Between a turning ring gear and a gear carrier that stands still, we need a thin thrust face. The starting push on the tap, up to 100 N, passes through it while the head turns at up to 2,000 rpm.

Zero is the ring gear's front face. The carrier's steel rim, 46.6 mm across, stands 0.6 mm in front of it, and 0.1 mm of that must remain as end play. The ring gear's teeth run right out to its face, with tips on 41.2 mm.

Inside, the carrier's body is 40 mm across. Planet gears reach out to a 21.5 mm radius from 0.6 mm behind zero. Outside is the housing's 47 mm bore, which turns with the ring gear. It has one keyway, 2 mm wide, reaching a radius of 24.6 mm.

Grease is renewed every 500 hours. Plan for 1,500 a year.

The washer should slide on the carrier's smooth rim and not on the ends of the gear teeth, so it has to turn with the ring gear. A tab 1.7 mm wide, reaching a 24.3 mm radius, lies in the housing's keyway and takes it along. With friction of 0.1 the tab feels 100 × 0.1 × 21.8 / 23.9 = 9 N. On 0.4 mm² of contact that is 23 MPa.

The gap leaves 0.5 mm for thickness. Phosphor bronze runs well against the steel rim and comes as hard strip of that thickness. Laser cutting gives ring and tab in one pass, without a blanking tool for 1,500 pieces a year.

The outside is 46.8 mm, 0.1 mm clear of the bore all round. The 40.6 mm hole clears the carrier by 0.3 mm a side. On the rim this leaves about 410 mm² of contact, so the pressure is 100 / 410 = 0.24 MPa.

The part in CadQuery (millimetres):

```python
"""Gear washer."""

import cadquery as cq

KEY_B = 2
KEY_PLAY = 0.1
WASHER_T = 0.5
BORE_D = 47
KEYWAY_R = BORE_D / 2 + KEY_B / 2 + KEY_PLAY
CAGE_D = 40
WASHER_D = BORE_D - 0.2
GEAR_WASHER_BORE = CAGE_D + 0.6
TAB_W = KEY_B - 0.3
TAB_R = KEYWAY_R - 0.3

result = (
    cq.Workplane("XY")
    .circle(WASHER_D / 2)
    .extrude(WASHER_T)
    # the tab lies in the housing's keyway
    .union(cq.Workplane("XY").box(TAB_R, TAB_W, WASHER_T, centered=(False, True, False)))
    .cut(cq.Workplane("XY").circle(GEAR_WASHER_BORE / 2).extrude(WASHER_T))
)
```
